This is the working face of a sewing-room table on which knitwear is slid about all day. We need 1,000 a year.

- It is glued to a wooden core 34 mm thick. The finished top is 1,200 x 500 mm, including a 3 mm edge strip on all four sides.
- Datum: front left corner of the finished top, x right, y rearward.
- Openings in the core: 48 mm at (577, 352); 23 mm at (661, 292), with four 6.6 mm holes on a 50 mm square round it; a slot 22 x 54 mm, long in y, centred at (622, 372).
- Four countersunk bolts at x 820.5 and 1,025.5, y 206 and 294. Their heads are 17.9 mm across and stand 1 mm above the core.
- Operators measure garments along the front edge, up to 800 mm, in centimetres.
- Nothing may snag a knit.

Cloth slides over this face for years, so I use phenolic laminate, which is hard and smooth. It is 1 mm thick because the bolt heads stand 1 mm above the core and must end flush. Inside the edge strips the sheet is 1,194 x 494 mm.

The openings repeat those of the core, except at the four bolts. Holes of 18 mm there would leave the heads only 0.05 mm all round, and the sheet cannot be glued down so exactly: where it lay further off, a head would ride up on its edge and stand proud. So these four holes are 10 mm. Once the sheet is glued on, one cut countersinks sheet and core together, at 90° to 18 mm across, with the cutter's pilot in the core's 9 mm bolt holes. The pilot still passes where the sheet lies up to 0.5 mm off, and the heads end 0.05 mm below the surface. I ask the core's designer to leave those four holes plain until then.

One router set-up cuts outline, holes, rule and chamfers, with the depths set from the upper face. The rule has 91 ticks at 10 mm, starting at x 150, which gives 900 mm. Every fifth tick is longer, so lengths can be counted in fives; the rule has no figures. The ticks are 1 mm wide and only 0.3 mm deep, which leaves 0.7 mm of sheet below them. Being cut in, they do not wear off as print would.

A knit can catch on the upper edges of openings and ticks if they are left sharp. So they have a chamfer: 0.3 mm round the openings and 0.1 mm along the ticks, which are thus 1.2 mm wide at the surface. The four bolt holes need none, as the countersink takes their edges away.

The model, in FreeCAD:

```python
"""Laminate."""

import FreeCAD as App
import Part
from FreeCAD import Vector

UP = Vector(0, 0, 1)
SIDES = (-1, 1)
CLEAR = {2.5: 2.9, 3: 3.4, 4: 4.5, 5: 5.5, 6: 6.6, 8: 9}  # clearance holes


def grid(centre, dx, dy):
    return [(centre[0] + i * dx / 2, centre[1] + j * dy / 2) for i in SIDES for j in SIDES]


TOP_L = 1200
TOP_D = 500
LIPPING_T, LAMINATE_T = 3, 1
RULE_X, RULE_Y, RULE_PITCH, RULE_TICKS = 150, 22, 10, 91
TICK_W, TICK_DEPTH, TICK_SHORT, TICK_LONG = 1, 0.3, 6, 12
HOSE_HOLE, HOSE_HOLE_D, SHAFT_SLOT_W, POST_HOLE_D = (577, 352), 48, 22, 23
SHAFT_SLOT_Y, SHAFT_SLOT_L = 372, 54  # a flexible drive shaft passes through the slot and shifts along y
POST = (661, 292)
BASE_PITCH = 50
MOTOR = (622, 356, 597)
BLOWER = (923, 158, 619)
BLOWER_BOLTS = grid((BLOWER[0], 250), 205, 88)
BASE_BOLTS = grid(POST, BASE_PITCH, BASE_PITCH)
TOP_HOLES = [(HOSE_HOLE_D, [HOSE_HOLE]), (POST_HOLE_D, [POST]), (CLEAR[6], BASE_BOLTS), (CLEAR[8], BLOWER_BOLTS)]
LAMINATE_HOLES = TOP_HOLES[:-1]
BOLT_HOLE_D = 10  # countersunk to 18 together with the core, once the sheet is glued on
OPENING_EDGE, TICK_EDGE = 0.3, 0.1  # chamfers, so that no knit catches


def holes(points, way, d, depth):
    """Flat-ended holes from each point along a direction."""
    return [Part.makeCylinder(d / 2, depth, p, way) for p in points]


def at_z(points, z):
    return [Vector(*p, z) for p in points]


def slot(x, y1, y2, width, z, height):
    """A round-ended slot along y, between two end centres."""
    r = width / 2
    a, b = Vector(x + r, y1, z), Vector(x + r, y2, z)
    c, d = Vector(x - r, y2, z), Vector(x - r, y1, z)
    wire = Part.Wire([
        Part.LineSegment(a, b).toShape(),
        Part.Arc(b, Vector(x, y2 + r, z), c).toShape(),
        Part.LineSegment(c, d).toShape(),
        Part.Arc(d, Vector(x, y1 - r, z), a).toShape(),
    ])
    return Part.Face(wire).extrude(Vector(0, 0, height))


def shaft_slot():
    reach = (SHAFT_SLOT_L - SHAFT_SLOT_W) / 2
    return slot(MOTOR[0], SHAFT_SLOT_Y - reach, SHAFT_SLOT_Y + reach, SHAFT_SLOT_W, 0, LAMINATE_T)


def top_edges(shape):
    return [e for e in shape.Edges if abs(e.CenterOfMass.z - LAMINATE_T) < 1e-5]


sheet = Part.makeBox(TOP_L - 2 * LIPPING_T, TOP_D - 2 * LIPPING_T, LAMINATE_T, Vector(LIPPING_T, LIPPING_T, 0))
cutters = [shaft_slot()]
for d, places in LAMINATE_HOLES:
    cutters += holes(at_z(places, 0), UP, d, LAMINATE_T)
sheet = sheet.cut(cutters)
openings = [e for e in top_edges(sheet) if e.Length < TOP_D / 2]  # all but the outer border
sheet = sheet.makeChamfer(OPENING_EDGE, openings)
sheet = sheet.cut(holes(at_z(BLOWER_BOLTS, 0), UP, BOLT_HOLE_D, LAMINATE_T))

# the centimetre rule along the front edge
ticks = []
for k in range(RULE_TICKS):
    length = TICK_SHORT if k % 5 else TICK_LONG
    ticks.append(slot(RULE_X + k * RULE_PITCH, RULE_Y, RULE_Y + length, TICK_W, LAMINATE_T - TICK_DEPTH, TICK_DEPTH))
sheet = sheet.cut(ticks)
rule_edges = [e for e in top_edges(sheet) if RULE_Y - TICK_W < e.CenterOfMass.y < RULE_Y + TICK_LONG + TICK_W]
sheet = sheet.makeChamfer(TICK_EDGE, rule_edges)

result = sheet
Part.show(result)
```
